Design the piece that carries the left rear caster of a floor jack. Measure x forward from the side plate's tail edge, y outward from its outer face and z up from the floor.

The plate is 10 mm aluminium with four M8 threads, at x = 9 and 131, z = 81 and 103. The caster's stem is vertical, at x = 53, y = 60. Its shoulder is at z = 72, and its M12 thread reaches up to z = 106 and takes an 18 mm lock nut, tightened from above. The caster swivels freely below the shoulder, its wheel 28 mm off the stem's axis. A 30 mm washer sits on the plate at x = 24, z = 139; stay clear of it.

At full height and rated load the caster pushes up with 6.4 kN. Expect knocks and wet floors. We need 3,000 a year, and as many mirrored.

The stem stands 60 mm off the plate and the wheel can swing out to 88 mm, so 6.4 kN becomes up to 563 Nm at the plate's face. I spread that over two feet 122 mm apart between screw centres, joined by a V that meets at the stem. The space inside the V stays open and saves metal. Pivoting on the bracket's top edge, the lower screws are pulled with about 8.4 kN each on average, within what an M8 bears.

It is an A356-T6 casting, 40 mm high, parted at its underside with 1 degree of draft. Only the plate face and the underside are milled.

The stem passes an 18 mm floor through a 12.5 mm hole. Above it a 27 mm pocket leaves room for a socket on the nut and hides the nut from knocks. The feet are spot-faced to 10 mm under the screw heads, because the cast face is drafted. Paint keeps the wet off.

The model, in CadQuery:

```python
"""Left bracket."""

import cadquery as cq

INNER, PLATE_T = 78, 10
OUTER = INNER + PLATE_T
BRACKET_Z, BRACKET_L, FOOT_T, BOSS_R, NUT_SEAT = (72, 112), 142, 10, 21, 90
CASTER_AT = (53, 148)
BRACKET_SCREWS = [(x, z) for x in (9, 131) for z in (81, 103)]
STOCK = 2


def outline(corners):
    """A polygon whose corners (x, y, radius) are rounded."""
    points = [c[:2] for c in corners]
    s = cq.Sketch().polygon([*points, points[0]])
    for x, y, r in corners:
        s = s.reset().vertices(cq.selectors.NearestToPointSelector((x, y, 0))).fillet(r)
    return s.reset()


def bracket_casting():
    """A V round the caster's stem, parted at its underside; that and its feet, on y = 0, carry stock."""
    x, y, t, foot = CASTER_AT[0], CASTER_AT[1] - OUTER, FOOT_T + STOCK + 0.2, -STOCK - 0.5
    section = [(0, foot, 2), (33, foot, 2), (36, y - 22, 3), (x + 7, y - 20, 3), (102, foot, 8), (BRACKET_L, foot, 2), (BRACKET_L, t, 2), (111, t, 12),
               (x + 9, y + BOSS_R + 3, BOSS_R), (x - BOSS_R - 4, y + BOSS_R - 6, BOSS_R - 3), (19, t, 2), (0, t, 2)]
    return (
        cq.Workplane("XY", origin=(0, 0, BRACKET_Z[0] - STOCK))
        .placeSketch(outline(section))
        .extrude(BRACKET_Z[1] - BRACKET_Z[0] + STOCK, taper=1)
        .faces(">Z").edges().fillet(1)
    )


# The feet and the underside are machined flat
machined = cq.Workplane("XY", origin=(-10, 0, BRACKET_Z[0])).box(BRACKET_L + 20, 100, 60, centered=False)
bracket = bracket_casting().intersect(machined)

# The caster's stem with the pocket for its nut
bracket = (
    bracket.copyWorkplane(cq.Workplane("XY", origin=(0, 0, BRACKET_Z[1])))
    .pushPoints([(CASTER_AT[0], CASTER_AT[1] - OUTER)])
    .cboreHole(12.5, 27, BRACKET_Z[1] - NUT_SEAT)
)

# The screws with their spot faces
result = (
    bracket.copyWorkplane(cq.Workplane("ZX", origin=(0, FOOT_T + 3, 0)))
    .pushPoints([(z, x) for x, z in BRACKET_SCREWS])
    .cboreHole(8.5, 15, 3)
)
```
